What holds the counterweight on? Eleven loose steel plates, 381 kg together, hang on two of these at each side of a mobile lifting machine. The plates' centre of mass is in line with the front one.

- The mast plate that carries it is 15.9 mm thick. Measure outward from that plate's inner face.
- The ballast stack lies between 71.6 and 351 mm. A 3 mm cover sheet lies on its outer side. On its inner side it bears on a spacer tube round each rod, 38.45 mm in bore, which is welded to the mast plate and fills the 55.7 mm between them.
- The stack must be clamped from outside by a bolt and washer, so that it doesn't rattle.
- Allow for the load doubling over kerbs.
- Plates are slid on by hand, one at a time. Their holes are 41 mm.
- 600 a year.

Each rod is a cantilever, and the front one carries practically the whole stack, 3.74 kN, centred 195 mm outside the mast plate. That is 729 N·m. A 38.1 mm bar has a section modulus of 5,430 mm³, so it sees 134 MPa at rest and about 270 over a kerb. S355 still bears that.

It is sawn from round bar and welded through the mast plate, with no shoulder to turn. The smooth bar also lets the plates slide on.

The length is 347 mm, which stops 4 mm short of the stack's outer surface. If it stood flush or proud, the clamping bolt would tighten against the rod and leave the plates loose. The outer end is tapped M16, 32 mm deep.

The model, in CadQuery:

```python
"""Ballast rod."""

import math
import cadquery as cq


def tan(degrees):
    return math.tan(math.radians(degrees))


T3 = 3.04
HALF = 405  # over the side plates
MAST_GAP = 51
ROD_D = 38.1
ROD_L = HALF - T3 - 4 - MAST_GAP  # short of the stack, so that the bolts clamp it
M16_DEPTH = 32


def blind(d, depth, point, pitch):
    """A tapped hole down from that point, with the tap drill's run-on and point."""
    core, drilled = (d - pitch) / 2, depth + 3 * pitch
    return (
        cq.Workplane("XZ", origin=point)
        .polyline([
            (0, 0),
            (d / 2, 0),
            (d / 2, -depth),
            (core, -depth),
            (core, -drilled),
            (0, -drilled - core / tan(59)),
        ])
        .close()
        .revolve(360, (0, 0, 0), (0, 1, 0))
    )


def make_ballast_rod():
    rod = cq.Workplane("XY").circle(ROD_D / 2).extrude(ROD_L)
    return rod.cut(blind(16, M16_DEPTH, (0, 0, ROD_L), 2))


result = make_ballast_rod()
```
